Four ultrasonic sensors look out through the rounded corners of a robot's body. Each needs a holder behind the skin; that makes 800 a year, all to one drawing.

Measure from the sensor's axis and the skin's outer face. The skin is ABS, 3 mm thick. Its inside is a vertical cylinder of 118.8 mm radius at the two front places and 121.0 mm at the rear. The hole is 39 mm, opening to 44 mm outside.

The sensor has a 34 mm head, 9.5 mm long over its dome, then an M30 × 1.5 thread with a nut 36 mm across flats. The dome should sit 1 to 3 mm behind the skin's face. The sensor weighs 45 g and must be replaceable. Expect splashes from wiping.

The curved bonding face decides the process: printing in ABS gives it at no extra cost, and the part bonds well to the skin.

I cut the face to the front radius of 118.8 mm. At the rear places the mismatch at the rim is only about 0.05 mm, which the adhesive fills, so one shape serves all four.

The cup is 52 mm across, which leaves a 6.5 mm bonding land round the 39 mm hole. Inside, a 45° cone leads down to a 34.6 mm pocket for the head. Its seat lies 11 mm behind the skin's face, so the dome stops 1.5 mm short of it.

A 3 mm floor with a 30.5 mm hole is clamped between head and nut. With the nut off, the sensor comes out forward without touching the bond. The cup prints on this floor, open side up.

The head bears on a printed seat only 1.75 mm wide. Left bare, that would let splashes creep past it and along the thread, so I bed the head on a thin bead of neutral-cure silicone, all the way round. The nut squeezes it flat, so the dome stays in its place, and a twist and a push from behind free the sensor again.

The part in build123d (millimetres):

```python
"""Sonar cup."""

import math
from build123d import *

WALL = 3  # formed shells
GLUE = 0.05  # bond line
CORNER = 125
WAIST_Z = 325
LOW_DRAFT, HIGH_DRAFT = 1, 2  # degrees by which the skin narrows below and above WAIST_Z
SONAR_Z = 142
SONAR_HOLE = 39
SONAR_RECESS = 44
SONAR_D = 34
SONAR_THREAD, SONAR_SEAT = 30, 11  # M30 x 1.5; a bead of neutral-cure silicone seals the head on its seat


def tan(angle):
    return math.tan(math.radians(angle))


def outline(corners):
    """A face from corners (x, y) or (x, y, radius)."""
    face = Face(Wire.make_polygon([c[:2] for c in corners]))
    for c in corners:
        if len(c) > 2 and c[2]:
            face = face.fillet_2d(c[2], [face.vertices().sort_by_distance(c[:2])[0]])
    return face if face.normal_at().Z > 0 else -face


def turned(profile):
    """A solid of revolution about z from corners (radius, z)."""
    return Solid.revolve(Plane.XZ * outline(profile), 360, Axis.Z)


def body_radius(z, inset=0):
    """Corner radius of the body, `inset` inside its face, at height z over the floor (110 or more)."""
    return CORNER - inset - abs(z - WAIST_Z) * tan(HIGH_DRAFT if z > WAIST_Z else LOW_DRAFT)


r = body_radius(SONAR_Z, WALL + GLUE)
with BuildPart() as cup:
    add(turned([(SONAR_THREAD / 2 + 0.25, -SONAR_SEAT - 3), (SONAR_RECESS / 2 + 4, -SONAR_SEAT - 3), (SONAR_RECESS / 2 + 4, 0), (SONAR_HOLE / 2, 0),
                (SONAR_HOLE / 2, -4), (SONAR_D / 2 + 0.3, -6.2), (SONAR_D / 2 + 0.3, -SONAR_SEAT), (SONAR_THREAD / 2 + 0.25, -SONAR_SEAT)]))
    with Locations(Location((0, 0, -WALL - GLUE - r), (90, 0, 0))):  # it fits the body's corner
        Cylinder(r, 80, mode=Mode.INTERSECT)

result = cup.part
```
